What we need here is the gripping element of a push-in fitting for 6 mm plastic tube (+/- 0.1 mm). The tube must slide in by hand and then hold against 75 N: a 50 N pull plus the air at proof pressure. Pressing a sleeve must free it.

The datum is the flat seat that the part lies on, and depth counts inward, the way the tube goes. The part's rim is clamped on this seat by a metal collar that covers 9.0 to 11.2 mm diameter. The housing bore is 11.45 mm. Below the seat the room is a cone, 9.6 mm across at the top and 7.4 mm at 2.4 mm depth, then nearly straight to 3 mm depth.

The release sleeve comes from outside. Its nose is 6.85 mm across, stands 1.65 mm deep at rest and moves 0.6 mm further in. Tubes are changed many times in the fitting's life. 20,000 a year, used indoors.

Gripping by sprung claws needs hard, thin, rust-free strip: 301 spring steel, 0.1 mm thick. A progressive die punches out a star, bends the claws down and partly back, and blanks the ring. The parts are not tumbled, so the tips stay sharp.

The rim is 11.2 mm across outside and 10.3 mm inside, and lies fully under the collar. Six claws lean inward at 55 degrees from the ring's plane. Their tips stand on a circle of about 5.5 mm, so any tube in the range bends them outward as it enters. A pull then drags the tips inward and they bite.

Each claw carries 75 / 6 = 12.5 N, or about 15 N along its slope. At the 1.4 mm wide tip this is some 110 MPa. The claws widen to 1.6 mm at the root, where they bend. Their tips end 2.65 mm deep, within the 3 mm of room.

The bends must start inside the seat's 9.6 mm mouth. With 2.6 mm wide roots that bend 4.9 mm from the centre line, the edges would dip 0.11 mm below the seat, and the ring could not lie flat. So the roots are 1.6 mm wide and bend at 4.7 mm. Their edges start to bend √(4.7² + 0.8²) = 4.77 mm from the centre line, within the mouth's 4.8 mm, and dip only about 0.01 mm below the seat when the ring lies 0.125 mm to one side in its bore. The rim, 10.3 mm inside, lies on the seat.

Bent there straight to 55 degrees, the claws would lie 0.2 mm further in, and the sleeve's nose would hold them 0.3 mm down at rest. Straight claws at 60 degrees would suit the nose. But the sleeve is 8 mm across from 1.25 mm behind its nose, and at full stroke that edge would push them 0.4 mm down, only 0.3 mm from the bend, and overstrain them. So each claw bends 90 degrees down and then 35 degrees back. It reaches its slope of 55 degrees before the sleeve meets it, and lies 1.63 mm deep at the nose, which just touches it at rest.

The part in build123d (millimetres):

```python
"""Claw ring."""

from build123d import *

RING_D = 11.2
CLAWS, CLAW_T, CLAW_W, CLAW_TIP, CLAW_L, CLAW_ANGLE = 6, 0.1, 1.6, 1.4, 2.4, 55
CLAW_ROOT, CLAW_R, CLAW_RING_BORE = 4.7, 0.4, 10.3  # the roots bend inside the seat's 9.6 mouth
UP = (Align.CENTER, Align.CENTER, Align.MIN)


def ring(outer, bore, height):
    with BuildPart() as solid:
        Cylinder(outer / 2, height, align=UP)
        Hole(bore / 2)
    return solid.part


with BuildPart() as claw:
    with BuildSketch(Plane.YZ.offset(CLAW_ROOT)):
        Rectangle(CLAW_W, CLAW_T, align=(Align.CENTER, Align.MIN))
    extrude(amount=0.6)
    root = claw.faces().sort_by(Axis.X)[0]
    bend = Axis((CLAW_ROOT, 0, -CLAW_R), (0, -1, 0))
    revolve(root, bend, 90)
    shank = root.rotate(bend, 90)
    back = Axis((CLAW_ROOT - 2 * CLAW_R - CLAW_T, 0, -CLAW_R), (0, 1, 0))  # bent back to its slope, clear of the sleeve
    revolve(shank, back, 90 - CLAW_ANGLE)
    knee = shank.rotate(back, 90 - CLAW_ANGLE)
    with BuildSketch(Plane(knee.center(), (0, 1, 0), knee.normal_at()).offset(CLAW_L)) as tip:
        Rectangle(CLAW_TIP, CLAW_T)
    loft([knee, tip.sketch.face()])
with BuildPart() as claw_ring:
    add(ring(RING_D, CLAW_RING_BORE, CLAW_T))
    with PolarLocations(0, CLAWS):
        add(claw.part)

result = claw_ring.part
```
